Design the knob that sets stirring speed on a laboratory hotplate. It is turned with two fingers, often in wet gloves, through 300° between stops in the potentiometer.

Datum: the panel's face and the shaft's axis. The shaft is 6 mm, split and knurled, and ends 14 mm in front of the panel; its knurl starts at 5 mm. Round it are an M7 bush, 4 mm high, and a nut 10 mm across flats and 2 mm high. The knob must not rub on the panel.

A coloured cap closes the front: its head is 8.5 mm across, with a plug 6.8 mm across and 0.8 mm long. Quantity: 3,000 a year.

I mould the knob in ABS, which is tough enough to be pushed on and takes solvent cement for the cap. It is 15 mm across at the skirt and 15 mm high, and narrows to 10.5 mm at the front. Six shallow flutes give wet fingers a hold; they lean in with the taper, so the mould still opens.

The bore is 5.8 mm, so it squeezes the split 6 mm shaft and needs no screw. It grips 8 mm of shaft and ends in a 1 mm web. The shaft's end meets this web when the skirt is still 1 mm off the panel, so the knob cannot be pushed on too far.

Behind the bore the knob is hollow. The recess is 12.4 mm wide at the mouth, to clear the nut's 11.5 mm corners, and then narrows to 8 mm round the bush. In front, a seat 7 mm across and 1 mm deep takes the cap's plug.

The part in CadQuery (millimetres):

```python
"""Speed knob. z = 0 is the skirt's rear edge, 1 mm in front of the panel; z runs forward along the shaft's axis."""

import cadquery as cq

SHEET = 1
KNOB_D, KNOB_TOP_D, KNOB_H, KNOB_SKIRT, KNOB_GAP, KNOB_FLUTES = 15, 10.5, 15, 3.5, 1, 6
KNOB_SEAT_D, KNOB_SEAT_H, KNOB_BORE_Z = 7, 1, 5
POT_SHAFT_L = 15
KNOB_BORE = 5.8

r, bore, seat_z, web_z = KNOB_D / 2, KNOB_BORE / 2, KNOB_H - KNOB_SEAT_H, POT_SHAFT_L - SHEET - KNOB_GAP
section = (
    cq.Sketch()
    .polygon([
        (6.2, 0), (r, 0), (r - 0.05, KNOB_SKIRT - 0.7), (r - 1, KNOB_SKIRT), (KNOB_TOP_D / 2, KNOB_H), (KNOB_SEAT_D / 2, KNOB_H),
        (KNOB_SEAT_D / 2, seat_z), (0, seat_z), (0, web_z), (bore, web_z), (bore, web_z - 3), (bore + 0.05, KNOB_BORE_Z),
        (3.9, KNOB_BORE_Z), (4, 3), (6.15, 1.5), (6.2, 0),
    ])
    .vertices(cq.selectors.BoxSelector((0.1, 0.1, -1), (r + 1, KNOB_H - 0.1, 1)))
    .fillet(0.4)
)
knob = cq.Workplane("XZ").placeSketch(section).revolve(360, (0, 0, 0), (0, 1, 0))

flute = (
    cq.Workplane("XY")
    .circle(3)
    .extrude(KNOB_H)
    .rotate((0, 0, 0), (0, 1, 0), -6)
    .translate((r + 1.5, 0, KNOB_SKIRT + 0.5))
)
for i in range(KNOB_FLUTES):
    knob = knob.cut(flute.rotate((0, 0, 0), (0, 0, 1), i * 360 / KNOB_FLUTES))

result = knob
```
